A 5.3 kg battery hangs under an aluminium tray in an underwater vehicle, drawn up by two straps. This part goes between battery and tray, so that the pack neither rattles nor wears.

- Battery top: 266 × 126 mm, flat, its edges rounded to 4 mm.
- Tray underside: flat over that area; the pad is glued to it.
- Gap with the straps screwed home: 1.4 mm.
- It must still press on both faces after the pack has been changed, and must not creep out at the edges.
- Snatches of 2.5 g when the vehicle is lifted.
- Dry air inside a closed hull.
- 20 a year.

The gap is fixed at 1.4 mm, so the pad has to be thicker than that and soft. A 2 mm foam sheet is squeezed by 30%, which keeps it pressing on both faces and takes up small errors in the pack and the straps.

It measures 256 × 116 mm, 5 mm short of the battery on every side. That keeps it on the flat, inside the 4 mm rounded edges, and leaves room for the foam to spread. The glue keeps it from creeping out, and from dropping off the tray while the pack is changed. The corners have a 5 mm radius, so they are less likely to lift when a pack is slid in.

Snatches are no concern to the pad: the straps carry the hanging pack, and even if it were thrown up against the pad at 2.5 g, 130 N over almost 300 cm² is only about 4 kPa. The squeeze itself counts for more, since tray and straps bear it all the time: a common closed-cell foam, at some 40 kPa, would push them apart with 1.2 kN, bow them and open the gap. So the sheet must be a soft polyurethane foam that presses with about 10 kPa at 30% squeeze, which makes 300 N. The outline is cut by laser from sheet and needs no tool.

CAD program (CadQuery, mm):

```python
"""Battery pad."""

import cadquery as cq

BATTERY = (266, 126, 76)
BATTERY_PAD_T = 2


def plate(length, width, thickness, radius=2):
    """A flat piece from z = 0 up."""
    return (
        cq.Workplane("XY")
        .rect(length, width)
        .extrude(thickness)
        .edges("|Z")
        .fillet(radius)
    )


def make_battery_pad():
    return plate(BATTERY[0] - 10, BATTERY[1] - 10, BATTERY_PAD_T, 5)


result = make_battery_pad()
```
